Two distance sensors at the back of a serving robot must look level and straight back, but the 4 mm skirt wall there faces 20 degrees away from that, and is curved to a radius of about 180 mm across. A pair of these parts, one outside and one inside the wall, gives each sensor square seats. The wall has an 18.5 mm hole along the sensor's axis, with a 3.2 mm notch 10.5 mm from that axis, on the line about which the wall tilts. The sensor has an M18 body 30 mm long under a 24 mm flange, and a nut 24 mm across flats and 4 mm high; the wall takes about 5 mm of that length. Mop splashes reach it, and 1,200 are needed a year.

One shape can serve both sides of the wall if it is turned over, so I draw a single wedge. It is a 26 mm round with one face square to the sensor and the other slanted by 20 degrees. The 26 mm gives the flange its full seat, and the nut all but its corners.

The height on the axis is 7 mm. The slant takes 13 x tan 20° = 4.7 mm of that at the thin side and leaves 2.3 mm; at 5 mm it would run out to a feather edge. Two wedges, the wall and the nut use about 23 of the sensor's 30 mm.

A wedge that turns would aim the beam wrongly. A 2.9 mm key, 2 mm long, therefore sits in the wall's notch, and the nut clamps the stack. The bore is 18.5 mm, as in the wall.

The wedges alone do not keep mop water out. On the curved wall the flat face of the outer one leaves up to 13² / (2 x 180) = 0.5 mm open at its rim, and it covers the notch by only 0.9 mm. I therefore bed that wedge on the wall in an unbroken ring of neutral-cure silicone, thick enough to fill this gap, and the sensor's flange on the wedge likewise. The nut is tightened while the silicone is wet, and what squeezes out is wiped off, away from the sensor's face. To change a sensor, the ring under its flange is cut and renewed.

It is printed in resin with the square face down, then sanded and painted. It is small, only squeezed, and needs no tool.

The model, in CadQuery:

```python
"""Sonar wedge. About the middle of its slanted face. One lies on each side of the skirt's wall, with its key in the hole's notch.

The outer one is bedded on the wall in silicone, and the sensor's flange on it likewise.
"""

import cadquery as cq

PANEL_PLAY = 0.5
PANEL_KEY = 3.2  # the notch in the wall, which keeps the wedge from turning
SONAR_D = 18
WEDGE_D, WEDGE_H, WEDGE_ANGLE, WEDGE_KEY_X, WEDGE_KEY_L = 26, 7, 20, 10.5, 2
LEAD_IN = 0.5


above_slant = (
    cq.Workplane("XY")
    .box(2 * WEDGE_D, 2 * WEDGE_D, WEDGE_D, centered=(True, True, False))
    .rotate((0, 0, 0), (1, 0, 0), -WEDGE_ANGLE)
)
key = (
    cq.Workplane("XY")
    .center(WEDGE_KEY_X, 0)
    .circle(PANEL_KEY / 2 - 0.15)
    .extrude(WEDGE_KEY_L, both=True)
)

wedge = (
    cq.Workplane("XY")
    .circle(WEDGE_D / 2)
    .extrude(WEDGE_H, both=True)
    .intersect(above_slant)
    .union(key)
    .faces(">Z")
    .workplane(origin=(0, 0, 0))
    .hole(SONAR_D + PANEL_PLAY)
    .faces(">Z")
    .edges()
    .chamfer(LEAD_IN)
)

result = wedge
```
